The front grille of a firefighting fan has a flat steel disc at its centre, 206 mm across and 2 mm thick. A coloured cap is wanted on it, to mark the fan's centre and give hands and hoses a blunt edge to meet.

- It sits flat on the disc's front.
- Three M3 screws come from behind, through the disc, on a radius of 79 mm at equal angles. They are 8 mm long. The grille's 14 evenly spaced ribs are welded to the disc's back, and the first screw passes midway between two of them.
- A bumper frame around the fan stands 32 mm ahead of the disc's back face. The cap must stay behind it.
- It has to survive knocks, spray and cleaning, and keep its colour without paint; the fan's casing is red polyethylene.
- 40 a year.

The disc already closes the middle, so an open ring is enough. Forty a year don't justify a mould, and a ring is natural lathe work. I turn it from thick HDPE tube in the casing's red. The colour goes right through, so scratches don't show as bare patches, and the material shrugs off knocks and water.

The ring is 178 mm outside, with a 140 mm bore. That puts the screws' radius of 79 mm near the middle of its 19 mm width, with about 8 mm of plastic on either side of each thread. The holes are 8 mm deep; the screws reach 6 mm into them after the disc.

It is 16 mm high, so its front lies 18 mm ahead of the disc's back, well behind the bumper. The outer front edge has a 9 mm radius, which gives the blunt edge asked for, and the inner one 3 mm. The bore opens to 149 mm over the front 5 mm. The holes are drilled and tapped in a jig.

The model, in OpenSCAD:

```openscad
// Centre cap. z = 0 is its seat on the disc's front, 2 mm ahead of the disc's back; z points forward.

$fn = 240;

GRILLE_RIBS = 14;
CAP_D = 178;
CAP_BORE = 140;
CAP_H = 16;
CAP_BOLT_R = 79;
CAP_ANGLES = [for (k = [0:2]) 90 + 180 / GRILLE_RIBS + 120 * k];

STEP_D = CAP_BORE + 9;
STEP_Z = CAP_H - 5;
OUTER_R = 9;
INNER_R = 3;
BOLT_D = 3;
BOLT_DEPTH = 8;
eps = 0.01;

function polar(radius, angle) = [radius * cos(angle), radius * sin(angle)];

// Points of an arc, both ends included.
function arc(centre, radius, from, to, steps = 24) =
    [for (i = [0:steps]) centre + polar(radius, from + (to - from) * i / steps)];

// The section that the cap is turned from: (radius, z) in order.
module half_section() {
    polygon(concat(
        [[CAP_BORE / 2, 0], [CAP_D / 2, 0]],
        arc([CAP_D / 2 - OUTER_R, CAP_H - OUTER_R], OUTER_R, 0, 90),
        arc([STEP_D / 2 + INNER_R, CAP_H - INNER_R], INNER_R, 90, 180),
        [[STEP_D / 2, STEP_Z], [CAP_BORE / 2, STEP_Z]]
    ));
}

module cap() {
    difference() {
        rotate_extrude() half_section();

        for (a = CAP_ANGLES)
            translate(concat(polar(CAP_BOLT_R, a), [-eps]))
                cylinder(d = BOLT_D, h = BOLT_DEPTH + eps);
    }
}

cap();
```
